Each intake arm turns on a 12.7 mm hexagonal shaft that a chain pulls hard. One bearing sits in the robot's side panel. Your part holds the second one on the other side of the chain, so that the shaft isn't left overhanging. Two a year, one per side.

Positions are (y, z) in the side view. The shaft is at (155, 197). The bearing is 28.575 mm in diameter with a 31.1 mm flange, and its body is 6.35 mm deep behind the flange. Two posts, 11 mm in diameter, stand on the panel at (188, 163) and (190, 202) and take M5 screws. The chain leaves the shaft downward, and its links run 1.1 mm from the posts' end faces. At peak the chain and the arm together put about 1.3 kN on this bearing, nearly straight down.

The chain runs 1 mm away, so the piece must be flat on that side. A plate of 6.35 mm 6061 matches the bearing's body, whose far end then lies flush. It is routed in one pass with all its holes.

The seat is 28.55 mm, a light press fit. On 28.55 × 6.35 mm, 1.3 kN gives about 7 MPa. The outline keeps a radius of 19 round the shaft: 4.7 mm of wall, and the flange is backed all round.

Both posts lie to one side, so the load also tries to turn the block: 1.3 kN × 34 mm = 44 N·m. The screws are 39 mm apart and answer with about 1.1 kN each. With its share of the load itself, each clamped post sees about 1.3 kN sideways; whether it holds that without slipping is to be tested. Radii of 8 surround the screw holes, and the lower edge is hollowed between shaft and post.

CAD program (CadQuery, mm):

```python
"""Pivot block."""

import math
import cadquery as cq


def polar(r, angle, centre=(0, 0)):
    return centre[0] + r * math.cos(math.radians(angle)), centre[1] + r * math.sin(math.radians(angle))


def bearing_of(a, b):
    """The direction from a to b, in degrees."""
    return math.degrees(math.atan2(b[1] - a[1], b[0] - a[0]))


PLATE = 6.35
CLEAR_M5 = 5.3
HEX_SEAT = 28.55  # the bearing's seat, N7
UPPER_PIVOT = (155, 197)
PIVOT_BLOCK_SCREWS = ((188, 163), (190, 202))


def wrap(circles):
    """The outline that runs anticlockwise round circles (x, y, r); it passes inside of those with a negative r."""
    normals = [
        bearing_of(a, b) - math.degrees(math.acos((a[2] - b[2]) / math.dist(a[:2], b[:2])))
        for a, b in zip(circles, circles[1:] + circles[:1])
    ]
    outline = cq.Workplane("XY")
    for i, (c, start, end) in enumerate(zip(circles, normals[-1:] + normals[:-1], normals)):
        sweep = (end - start) % 360 if c[2] > 0 else -((start - end) % 360)
        first, middle, last = [polar(c[2], start + sweep * f, c) for f in (0, 0.5, 1)]
        outline = outline.lineTo(*first) if i else outline.moveTo(*first)
        outline = outline.threePointArc(middle, last)
    return outline.close()


def make_pivot_block():  # carries the pivot shaft's second bearing against the chain's pull
    low, high = PIVOT_BLOCK_SCREWS
    return (
        wrap([(*UPPER_PIVOT, 19), (162, 161, -16), (*low, 8), (*high, 8)])
        .pushPoints([UPPER_PIVOT])
        .circle(HEX_SEAT / 2)
        .pushPoints(PIVOT_BLOCK_SCREWS)
        .circle(CLEAR_M5 / 2)
        .extrude(PLATE)
    )


result = make_pivot_block()
```
